When a motor breaker opens a fault, its arc is driven into stacks of plates that split and cool it. Design one such plate.

- Six plates stand in a stack at 2 mm pitch, with gas flowing between them.
- A fault between two phases passes four stacks in series. Together they must hold more than the 566 V peak of a 400 V supply.
- The plate must draw the arc in from the middle of the stack's mouth.
- It slides into two facing grooves in insulating cheeks. They measure 9.6 mm across and 1.0 mm high at the mouth, and taper evenly to 9.33 and 0.73 mm at the closed end, 14.2 mm in. It must stay there without play.
- The moving contact passes 1.6 mm in front of the mouth.
- The breaker stands in cabinet air from -15 to +55 °C for years.
- 10,800,000 a year, so the plate should not need sorting by face.

The plate has to attract an arc, split it and stay wedged in its grooves. Steel does the first because it is magnetic and pulls the arc's field toward itself. DC01 strip is blanked, tumbled and zinc plated against rust.

It is 9.4 mm wide, 14.2 mm long and 0.8 mm thick. Both width and thickness start with 0.2 mm of play at the groove's mouth and run out of it about 10 mm in, so the last push wedges the plate. At 2 mm pitch this leaves 1.2 mm between plates for the gas.

A V-shaped notch in the front edge, about 6 mm wide at the mouth and 5 mm deep, leads the arc to the middle of the plate, away from the plastic cheeks. All corners have a 0.6 mm radius.

The outline is symmetrical and the plate is flat, so either face can go up. At 10.8 million a year, that saves sorting.

The part in build123d (millimetres):

```python
"""Arc plate."""

from build123d import *

RIB = 1.2
CHUTE_L = 15.4
PLATE_HALF = 4.7
PLATE_T = 0.8


def outline(points, r=0, mode=Mode.ADD):
    """A polygon with round corners, in a sketch."""
    face = Face(Wire.make_polygon(points))
    face = face.fillet_2d(r, face.vertices()) if r else face
    add(face if face.normal_at().Z > 0 else -face, mode=mode)


with BuildPart() as p:
    with BuildSketch():
        outline([(-PLATE_HALF, 0), (-2.6, 0), (0, 6), (2.6, 0), (PLATE_HALF, 0), (PLATE_HALF, CHUTE_L - RIB), (-PLATE_HALF, CHUTE_L - RIB)], 0.6)
    extrude(amount=PLATE_T)

result = p.part
```
